Once a lander surfaces, a radio beacon and a flashing light guide the ship to it; both are slim titanium tubes, Ø25 mm and about half a kilogram each, standing upright side by side with their axes 70 mm apart. A fixed lower half on the frame has a groove for each, its face 1 mm short of their axes, and M8 threads 31 mm deep, 75 mm to either side of the middle. The part wanted clamps both tubes against it at twice their weight, about 10 N each, must let them out for new batteries after a year in sea water, and is needed twice a year.

The load is slight, so what matters is that one piece grips two tubes equally and doesn't mark them. Acetal is soft enough for that and doesn't corrode. The cap is milled from plate, 186 × 31 × 30 mm.

It has two Ø25 mm grooves, 70 mm apart. Their centres lie 1 mm beyond the cap's face, so with the lower half's own 1 mm a 2 mm gap stays open between the halves. The screws therefore press on the tubes and not on the opposite face.

Behind each groove 19.5 mm of material is left. That keeps the cap stiff between its screws, which lie outside the tubes, 150 mm apart.

Both screw holes are plain Ø9 mm. An M8 × 50 passes 31 mm of cap and the gap, and finds 17 mm of thread, two diameters. With those two screws out, both beacons are free.

The part in CadQuery (millimetres):

```python
"""Twin cap."""

import cadquery as cq

BOTH = (-1, 1)
CLEAR = {3: 3.4, 4: 4.5, 5: 5.5, 6: 6.6, 8: 9, 12: 13.5, 16: 17.5}
# from larger clamps on the lander; this cap takes only its screws' spacing (pitch) and its grooves' spacing (fixing) from them
SMALL_PITCH = 150
BEACON_CLAMP_FIXING = 70
SADDLE_EDGE = 18
TWIN_D, TWIN_PITCH, TWIN_CENTRE, TWIN_GAP, TWIN_W = 25, BEACON_CLAMP_FIXING, 32, 2, 30

TWIN_H = TWIN_CENTRE - TWIN_GAP / 2
TWIN_SEATS = [(s * TWIN_PITCH / 2, TWIN_CENTRE) for s in BOTH]
TWIN_CAP_HOLES = [(0, s * SMALL_PITCH / 2) for s in BOTH]
length = SMALL_PITCH + 2 * SADDLE_EDGE
height = TWIN_H
width = TWIN_W

seats = cq.Workplane("XY").pushPoints(TWIN_SEATS).circle(TWIN_D / 2).extrude(width / 2, both=True)

result = (
    cq.Workplane("XY")
    .box(length, height, width, centered=(True, False, True))
    .cut(seats)
    .copyWorkplane(cq.Workplane("ZX", origin=(0, height, 0)))
    .pushPoints(TWIN_CAP_HOLES)
    .hole(CLEAR[8], height + 5)
)
```
